In an electric strike, this arm stops the keeper's cam from turning until a hook lets its far end go. 3,000 a year; it runs dry.

Datum: the pivot centre, on the flat face the arm slides on. The pivot is a fixed pin, 8.94 mm in diameter, with 6.3 mm under its head.

- Cam: 12 high, centred 22 above the pivot. Its flank leans 70 degrees to the sliding direction and touches 7.6 to 6.6 mm on the door side, 3 to 5.6 above the flat face. It pushes with 7.8 kN, away from the door and down onto the face.
- Hook: its face stands 15 mm from the pivot on the side away from the door, and its lower edge 48.7 above the pivot. It must be able to drop in freely behind the arm's end. The hook's own arm passes over that end, 52.2 above the pivot, and turns on a hub of 7 mm radius, centred 50 straight above the pivot.
- Return spring: 4 mm outside, fitted length 12, seated 14 mm away from the door and 17 above the pivot, its axis 3 above the flat face.

The cam pushes the arm sideways with 7.8 x sin 70 = 7.3 kN. By levers of 22 and about 49 mm, the hook takes 3.3 kN and the pivot 4.1 kN.

The arm is a flat 6 mm plate of 42CrMo4, laser-cut, machined at tip and bore, then hardened, with bore and bevel ground. The bevel lies flat on the cam under load, and the edge beside it is 21 mm long, so the arm rests on the flat face on both sides of the cam.

The tip is 6 mm wide and stops 1 mm short of the hook's face, so the hook drops in at any tolerance. Its end is cut along its swing, square to the line from the pivot, so it can also slide home under a hook that is already down.

That 1 mm lets the arm turn 1.15 degrees before the hook takes the load. On a bevel that lies flat at rest, the cam then bears only on its lower edge, 16 mm above the pivot, which puts 7.3 x 33 / 49 = 4.9 kN on the pivot and about 880 MPa on the section at the spring's pocket. So the bevel is turned by those 1.15 degrees: set back 0.24 mm from the cam at the cam's lower edge, and not at all at its upper edge, both measured 3 mm above the flat face. It also leans 66.3 degrees instead of 70, because the cam turns as it follows the arm. At its upper edge the cam follows by 28 x tan 1.15 = 0.56 mm, at a mean lever of 8.1 mm about the keeper's pin: 0.56 x sin 68 / 8.1 = 0.064 rad, or 3.7 degrees. The bevel then lies flat under load, and the cam pushes sideways with 7.8 x sin 66.3 = 7.1 kN, so the forces above are not exceeded. The bevel ends 9.5 mm above the pivot, because further down it would take 0.8 mm off the bore's wall, on the side that bears on the pin.

A 4.4 mm pocket holds the spring inside the plate's thickness. It makes the weakest section: 4.1 kN x 17 mm gives about 800 MPa there, which is why the steel is hardened.

The part in OpenSCAD (millimetres):

```openscad
/*
Blocking arm. The cam pushes it aside by its bevel, unless the hook stands behind its tip.

The part's origin is its pivot centre on the flat face: x toward the door, y up, z off the face.
The constants give places in the whole strike: PIVOT_X is the keeper's pin, ARM_PIVOT this arm's.
*/

$fn = 96;

PIVOT_X = -22.5;
CAM_R = 14;
CAM_H = 12;
CAM_NOSE = 208;
CAM_FLANK = 70;
NOSE = CAM_R * [cos(CAM_NOSE), sin(CAM_NOSE)];
LAND_Y = -1;
ARM_T = 6;
ARM_W = 13;
ARM_BORE = 9;
BORE_LEAD = 0.6;
BEVEL_H = 3;
ARM_PIVOT = [-41.5, -22];
LATCH_PIVOT = [-41.5, 28];
HOOK_X = -56.5;
HOOK_PLAY = 1;
ARM_TIP = 6;
ARM_FILLET = 1;
SPRING_POCKET = 4.4;
ARM_SPRING_FITTED_LENGTH = 12;
ARM_SEAT = [-55.5, -5];
// degrees that arm and cam turn before the hook takes the load
ARM_TURN = 1.15;
CAM_TURN = 3.7;
BEVEL_W = BEVEL_H / tan(CAM_FLANK - CAM_TURN);
PAD_X = PIVOT_X + NOSE[0] + (LAND_Y - ARM_T + BEVEL_H - NOSE[1]) / tan(CAM_FLANK);  // at rest the bevel's foot meets the cam's flank
PAD_H = 21;  // the blocking arm's edge lies on the land on both sides of the cam
TIP_RISE = 1.3;  // the tip's end follows its swing, so that it slides home under a dropped hook
EPS = 0.01;

x = ARM_PIVOT[0];
z = ARM_PIVOT[1];

function unit(v) = v / norm(v);

// Arc of radius r that rounds the corner b between its neighbours a and c.
function corner_arc(a, b, c, r) =
    let (
        u = unit(a - b),
        v = unit(c - b),
        half = acos(u * v) / 2,
        centre = b + unit(u + v) * r / sin(half),
        first = b + u * r / tan(half) - centre,
        start = atan2(first[1], first[0]),
        turn = sign(cross(v, u)) * (180 - 2 * half),
        steps = ceil($fn * abs(turn) / 360)
    )
    [for (i = [0 : steps])
        centre + r * [cos(start + turn * i / steps), sin(start + turn * i / steps)]];

// Each corner is [x, y, fillet radius].
module rounded_polygon(corners) {
    n = len(corners);
    points = [for (c = corners) [c[0], c[1]]];
    polygon([for (i = [0 : n - 1])
        each (corners[i][2] == 0
            ? [points[i]]
            : corner_arc(points[(i + n - 1) % n], points[i], points[(i + 1) % n], corners[i][2]))]);
}

// Its mouth leads the pin's journal in.
module arm_bore() {
    translate([0, 0, -EPS])
        cylinder(d = ARM_BORE, h = ARM_T + 2 * EPS);
    translate([0, 0, ARM_T - BORE_LEAD])
        cylinder(r1 = ARM_BORE / 2, r2 = ARM_BORE / 2 + BORE_LEAD + EPS, h = BORE_LEAD + EPS);
}

module blocking_arm_blank() {
    side = ARM_W / 2;
    pad = PAD_X - x;
    pad_end = PAD_H / 2;
    back = HOOK_X + HOOK_PLAY - x;
    top = LATCH_PIVOT[1] - z;
    front = back + ARM_TIP;
    linear_extrude(ARM_T) {
        rounded_polygon([
            [side, 0, 0],
            [side, -z - pad_end - pad + side, ARM_FILLET],
            [pad, -z - pad_end, ARM_FILLET],
            [pad, -z + pad_end, ARM_FILLET],
            [front, top - ARM_TIP, ARM_FILLET],
            [front, top + TIP_RISE, 0],
            [back, top, 0],
            [back, top - ARM_TIP, ARM_FILLET],
            [-side, -z + CAM_H / 2, ARM_FILLET],
            [-side, 0, 0]
        ]);
        circle(side);
    }
}

// bevel for the cam: it lies flat once the hook takes the load, and ends short of the bore's wall
module bevel() {
    translate([PAD_X - x, -z + CAM_H / 2, 0])
        rotate(-ARM_TURN)
            translate([0, -CAM_H / 2, ARM_T])
                rotate([90, 0, 0])
                    linear_extrude(PAD_H + 4, center = true)
                        polygon([
                            [-BEVEL_W * (1 + EPS / BEVEL_H), EPS],
                            [BEVEL_W, EPS],
                            [BEVEL_W, -2 * BEVEL_H]
                        ]);
}

module spring_pocket() {
    translate([ARM_SEAT[0] - x, ARM_SEAT[1] - z, ARM_T / 2])
        rotate([0, 90, 0])
            cylinder(d = SPRING_POCKET, h = ARM_SPRING_FITTED_LENGTH);
}

module arm() {
    difference() {
        blocking_arm_blank();
        bevel();
        arm_bore();
        spring_pocket();
    }
}

arm();
```
